The gap between a robot's rotating tool flange and the reducer behind it must be sealed to IP67. Design the stationary ring that holds the shaft seal.

Datum: the reducer's output face; forward is positive.

- The reducer's fixed nose is 96 mm across and runs from −18 to −6. At its foot is a 120 mm flange with screw heads, 4 mm high, on a 107 mm circle. The turning output, 80 mm across, comes out of the nose and ends at 0.
- The tool flange is 100 mm across and runs from 0 to +20. Its last 8 mm must stay free for customers' tools.
- Seal: 100 × 108 × 5.

The ring must stay within the reducer flange's diameter. It carries no load beyond the seal's drag. There is no room for more screws. 400 a year.

With no room for screws, the ring is pressed onto the reducer's nose. Its bore there is ground to 95.94 mm, 0.06 mm tight. Even on a rigid nose the hoop stress stays below 0.06 / 96 × 206,000 = 129 MPa, which S355 bears easily. A dry metal joint can still let water seep through, so the nose must be coated with retaining compound just before the ring is pressed on. I turn the ring from tube, since most of a solid bar would become chips.

It runs from −13 to +12. The rear end therefore stands 1 mm above the screw heads, and the front end leaves the last 8 mm of the tool flange free. An inner shoulder of 90 mm meets the end of the nose and sets the depth of the press. The grinding wheel can't reach into a sharp corner at this shoulder, and the metal it left there could keep the nose from seating. So a relief 1.5 mm wide and 0.3 mm deep is turned there before grinding.

Ahead of the shoulder the bore opens to 102 mm, 1 mm clear of the turning flange, and then to 108 mm for the seal. The outside is 114 mm, stepping to 112 mm at the front, where 2 mm of wall remains round the seal. Paint protects the outside.

The model, in CadQuery:

```python
"""Seal ring. Forward is +z; the reducer's output face, the brief's datum, lies at z = 155."""

import cadquery as cq

FLANGE_X = 175
LEAD_IN = 0.5
TIGHT = 0.06
NOSE_D, NOSE_LENGTH = 96, 6
FLANGE_THICKNESS = 30
NOSE_FRONT = 125
J6_FACE = NOSE_FRONT + FLANGE_THICKNESS
FLANGE_D = 100
FLANGE_SPIGOT = 8
SEAL_RING_END, FLANGE_SEAL = FLANGE_X - FLANGE_SPIGOT, (FLANGE_D, 108, 5)
RELIEF_WIDE, RELIEF_DEEP = 1.5, 0.3  # a groove at the shoulder, into which the grinding wheel runs out

START = 142
SHOULDER = J6_FACE - NOSE_LENGTH
SEAL_SEAT = SEAL_RING_END - FLANGE_SEAL[2]
nose_r = (NOSE_D - TIGHT) / 2
bore_r = 90 / 2
clear_r = (FLANGE_D + 2) / 2
seal_r = FLANGE_SEAL[1] / 2

# The half section (radius, z), its outer corners chamfered
profile = [
    (57 - LEAD_IN, START),
    (57, START + LEAD_IN),
    (57, 160),
    (56, 162),
    (56, SEAL_RING_END - LEAD_IN),
    (56 - LEAD_IN, SEAL_RING_END),
    (seal_r + LEAD_IN, SEAL_RING_END),
    (seal_r, SEAL_RING_END - LEAD_IN),
    (seal_r, SEAL_SEAT),
    (clear_r + LEAD_IN, SEAL_SEAT),
    (clear_r, SEAL_SEAT - LEAD_IN),
    (clear_r, 153),
    (bore_r + LEAD_IN, 153),
    (bore_r, 153 - LEAD_IN),
    (bore_r, SHOULDER + LEAD_IN),
    (bore_r + LEAD_IN, SHOULDER),
    (nose_r, SHOULDER),
    (nose_r, START + LEAD_IN),
    (nose_r + LEAD_IN, START),
]

piece = cq.Workplane("XZ").polyline(profile).close().revolve(360, (0, 0), (0, 1))

relief = (
    cq.Workplane("XY")
    .workplane(offset=SHOULDER - RELIEF_WIDE)
    .circle(nose_r + RELIEF_DEEP)
    .extrude(RELIEF_WIDE)
)

result = piece.cut(relief)
```
